This piece holds the pivot of a robot's sprung wheel arm on a 4 mm bottom plate. Taking the point on the plate under the pivot as datum, the pivot axis is 15 mm up; an M6 screw runs through a sleeve 28.7 mm long, on which the arm swings, and the plate has 5.5 mm holes on the centre line 4 mm ahead and 47 mm behind, reached only from below. The arm's nose has a radius of 10 mm and its underside comes down level to 5 mm above the plate; the tyre, whose middle lies 42 mm outboard of the arm's, brings 130 N fore and aft and a twist of 7 N m about the line of travel, indoors, and 4,000 brackets are needed a year.

Only 5 mm lie between plate and arm, so the bracket's floor must be thin and still take threads. A channel folded from 3 mm S235 leaves 2 mm under the arm, and its floor is tapped M5 for screws from below.

The cheeks are folded 29 mm apart inside, 0.3 mm more than the length of the sleeve. The pivot screw draws them against it, so sleeve and cheeks act as one frame and the arm stays free. The twist puts 7,000 / 31.7 = 220 N up or down on each cheek. The tyre's 130 N, 42 mm outboard, puts 130 / 2 + 130 x 42 / 31.7 = 237 N fore and aft on the outer one. Together that is 323 N; on a 6 mm screw in 3 mm sheet that is 18 MPa, which is little for S235.

The channel is 70 mm long, to take in both floor screws. The cheeks are 26 mm high, with their top corners rounded to 8 mm.

Folding scatters the cheeks by some tenths, so both 6.1 mm pivot holes are drilled in line afterwards. An inside width of 28.7 mm would leave no room for that scatter: a channel that folds 0.3 mm narrower won't take the sleeve. So the inside width is 29 ± 0.3 mm; the pivot screw draws the cheeks in by the rest, 0.6 mm at most. Zinc plating protects the steel.

The model, in FreeCAD:

```python
"""Pivot bracket. A channel whose cheeks the pivot's bolt draws against the sleeve. z = 0 is its underside; the datum under the pivot lies at y = -89, and ahead is -y."""

import FreeCAD as App
import Part
from FreeCAD import Vector

PLATE_T = 3
BOTTOM_T = 4
PLATE_Z = 27
PLATE_TOP = PLATE_Z + BOTTOM_T
CARRIER_W = 25
PIVOT_Y = -89
PIVOT_Z = 46
PIVOT_FLOAT = 0.7
FOLD_PLAY = 0.3  # the channel is folded 29 ± 0.3 wide inside, so that the narrowest still takes the sleeve
BUSH_FLANGE = (16, 1.5)
CHEEK_Y, CHEEK_H, CHEEK_HOLE, CHEEK_SCREW_Y = (-102, -32), 26, 6.1, (-93, -42)


def block(half, z, r):
    """A block as long and as high as the cheeks, from z up, with its two lower long edges rounded."""
    box = Part.makeBox(2 * half, y1 - y0, CHEEK_H - z, Vector(-half, y0, z))
    edges = [e for e in box.Edges
             if abs(e.CenterOfMass.z - z) < 0.01 and abs(e.CenterOfMass.x) > half - 0.01]
    return box.makeFillet(r, edges)


SLEEVE_L = CARRIER_W + 2 * BUSH_FLANGE[1] + PIVOT_FLOAT

side, (y0, y1) = (SLEEVE_L + FOLD_PLAY + PLATE_T) / 2, CHEEK_Y
bracket = block(side + PLATE_T / 2, 0, 2 * PLATE_T).cut(block(side - PLATE_T / 2, PLATE_T, PLATE_T))

# the upper corners of the cheeks
corners = [e for e in bracket.Edges
           if abs(e.CenterOfMass.z - CHEEK_H) < 0.01 and abs(e.Length - PLATE_T) < 0.01]
bracket = bracket.makeFillet(8, corners)

holes = [Part.makeCylinder(CHEEK_HOLE / 2, 2 * SLEEVE_L,
                           Vector(-SLEEVE_L, PIVOT_Y, PIVOT_Z - PLATE_TOP), Vector(1, 0, 0))]
holes += [Part.makeCylinder(5 / 2, PLATE_T + 2, Vector(0, y, -1)) for y in CHEEK_SCREW_Y]

result = bracket.cut(holes)
Part.show(result)
```
